On a skid-steered rover, each wheel axle has its outer bearing and seal in a housing that reaches from the hull into the wheel. Distances are outward from the hull's machined seat.

- The seat: a ring of 108 mm bore and 150 mm outside, with six M6 threads equally spaced on a 128 mm circle.
- Bearing 25 × 52 × 15 mm, from 4 to 19 mm. It must be held endwise both ways, and goes in from the hull's side.
- Loads in a fully loaded turn: 2.8 kN radial and 380 N endwise.
- A 32 mm sleeve turns with the axle from 19 to 37 mm; a 32 × 45 × 7 lip seal runs on it.
- The wheel hub begins at 37 mm and must not touch.
- Mud and water outside. None may pass between housing and seat either.
- Bearing and spigot must be concentric.
- 200 a year.

Concentricity sets the order of the bores. They step down outward: 52 mm for the bearing, 45 mm for the seal, then a 36 mm lip. Spigot, bearing seat, circlip groove and seal seat can then all be cut from the hull's side in one chucking.

The bearing rests on the step at 19 mm, and a 55 mm groove takes a circlip on its other side. The seal sits from 22 to 29 mm, and the housing ends at 31 mm, 6 mm short of the hub.

It is 6061-T6, turned from bar. 2.8 kN on 52 × 15 mm is only 3.6 MPa, so steel would add weight for nothing.

A spigot of 107.85 mm, 4 mm deep, centres it. The 145 mm flange is 10 mm thick with six 6.6 mm holes. Inside the screw circle, a groove 1.5 mm deep takes an O-ring of 2 mm cord, squeezed by a quarter. The boss is 68 mm across, with a sloped foot.

CAD program (CadQuery, mm):

```python
"""Outer housing. It carries the located bearing and the seal out into the rim. z = 0 lies on its seat."""

import math
import cadquery as cq

HULL_X = 263
BEARING = (25, 52, 15)  # 6205-2RS
OUTER_BEARING_X = 279
SEAL = (32, 45, 7)
CLIP, CLIP_PLAY = (52, 55, 2), 0.15  # DIN 472: bore, groove, thickness
OUTER_HOUSING = dict(spigot=108, flange=145, flange_t=10, boss=68, screw_circle=128, screws=6)
HOUSING_SEAT = dict(spigot=144, outside=150, height=12, tapped=11.5, drilled=13.5)
HOUSING_X = HULL_X + HOUSING_SEAT["height"]
O_RING, O_RING_GROOVE = (112, 2), (2.7, 1.5)  # ISO 3601 in the outer flange: bore and cord; width and depth
O_RING_R = sum(O_RING) / 2
SPIGOT_L = 4
SPIGOT_PLAY = 0.15
ABUTMENT_T = 3
CLEAR = {3: 3.4, 4: 4.5, 5: 5.5, 6: 6.6, 8: 9, 10: 11}
LEAD_IN = 0.5


def half_section(points, chamfers=()):
    """Half section (radius, height) of a round piece; the corners that are listed get a lead-in."""
    section = cq.Sketch().polygon([*points, points[0]])
    if chamfers:
        corners = [points[k] for k in chamfers]
        section = (
            section.vertices()
            .filter(lambda v: any(math.dist(v.toTuple()[:2], p) < 1e-6 for p in corners))
            .chamfer(LEAD_IN)
            .reset()
        )
    return section


sizes, seat = OUTER_HOUSING, OUTER_BEARING_X - HOUSING_X
spigot, flange_t, shoulder = (sizes["spigot"] - SPIGOT_PLAY) / 2, sizes["flange_t"], seat + BEARING[2]
lip = shoulder + ABUTMENT_T + SEAL[2]
end = lip + 2
outside = [(spigot, -SPIGOT_L), (spigot, 0), (sizes["flange"] / 2, 0), (sizes["flange"] / 2, flange_t), (sizes["boss"] / 2 + 6, flange_t), (sizes["boss"] / 2, flange_t + 6), (sizes["boss"] / 2, end)]
inside = [(SEAL[0] / 2 + 2, end), (SEAL[0] / 2 + 2, lip), (SEAL[1] / 2, lip), (SEAL[1] / 2, shoulder), (BEARING[1] / 2, shoulder), (BEARING[1] / 2, seat)]
groove = [(CLIP[1] / 2, seat), (CLIP[1] / 2, seat - CLIP[2] - CLIP_PLAY), (BEARING[1] / 2, seat - CLIP[2] - CLIP_PLAY)]
section = half_section([*outside, *inside, *groove, (BEARING[1] / 2, -SPIGOT_L)], chamfers=(0, 2, 3, 6, 10, 16))
o_ring_groove = (
    cq.Workplane("XY")
    .circle(O_RING_R + O_RING_GROOVE[0] / 2)
    .circle(O_RING_R - O_RING_GROOVE[0] / 2)
    .extrude(O_RING_GROOVE[1])
)
housing = (
    cq.Workplane("XZ")
    .placeSketch(section)
    .revolve(360, (0, 0, 0), (0, 1, 0))
    .cut(o_ring_groove)
    .copyWorkplane(cq.Workplane("XY", origin=(0, 0, flange_t)))
    .polarArray(sizes["screw_circle"] / 2, 180 / sizes["screws"], 360, sizes["screws"])  # half a pitch off the x axis
    .hole(CLEAR[6])
)

result = housing
```
